On an indoor delivery robot a swivel castor runs beside a swinging suspension arm, and this part carries the castor from the arm. Measured from the swivel axis, with x toward the arm: the castor's 60 mm square top plate has four M6 clearance holes at x and y of ±24 mm and lies underneath; the arm's flat underside lies above, from x = 34 to 66, with four M6 threads at x = 42 and 58, y = ±18. At most 8 mm may separate castor and arm. The wheel trails 25 mm and can point any way. Its load is about 200 N standing and 600 N when it drops off a lift sill. Floors are mopped. 600 are needed a year.

The castor's plate and the arm's underside are parallel and close together, so a flat plate does the job without a bend. I laser cut it from 6.35 mm mild steel, tumble the edges and zinc plate it against mop water.

The worst case has the wheel trailing away from the arm. At the castor's inner holes the lever is 24 + 25 = 49 mm, so 600 N gives 29 N m. The plate is 68 mm wide and loses two 6.6 mm holes there, which leaves a section modulus of 368 mm³ and a stress of 80 MPa, about a third of yield.

The plate reaches 34 mm behind the swivel, 4 mm past the castor's plate, and 68 mm forward, 2 mm past the arm. Nuts on the castor's screws stand on top, and their corners stay 4 mm clear of the arm's side.

The model, in OpenSCAD:

```openscad
// Castor outrigger. About the castor's swivel, with its underside at z = 0; x points at the suspension arm.

$fn = 96;
eps = 0.01;

QUARTER = 6.35;
CLEAR_M6 = 6.6;
ARM_X = 150;
ARM_W = 32;
CLAMP_SCREWS = [16, 36];
CASTOR_PLATE = 60;
CASTOR_HOLES = 48;
FRONT_CASTOR = [100, 192];
SIDES = [1, -1];
CORNER_R = 6;

function grid(across, along, at = [0, 0]) =
    [for (s = SIDES, e = SIDES) at + [s * across / 2, e * along / 2]];

// Round holes through the plate.
module pierce(d, points) {
    for (p = points)
        translate([p[0], p[1], -eps])
            cylinder(d = d, h = QUARTER + 2 * eps);
}

OUTRIGGER_SCREWS = grid(CLAMP_SCREWS[0], CLAMP_SCREWS[1], [ARM_X - FRONT_CASTOR[0], 0]);

half = CASTOR_PLATE / 2 + 4;
reach = ARM_X - FRONT_CASTOR[0] + ARM_W / 2 + 2;

module plate() {
    difference() {
        linear_extrude(height = QUARTER)
            offset(r = CORNER_R)
                translate([-half + CORNER_R, -half + CORNER_R])
                    square([reach + half - 2 * CORNER_R, 2 * half - 2 * CORNER_R]);
        pierce(CLEAR_M6, concat(grid(CASTOR_HOLES, CASTOR_HOLES), OUTRIGGER_SCREWS));
    }
}

plate();
```
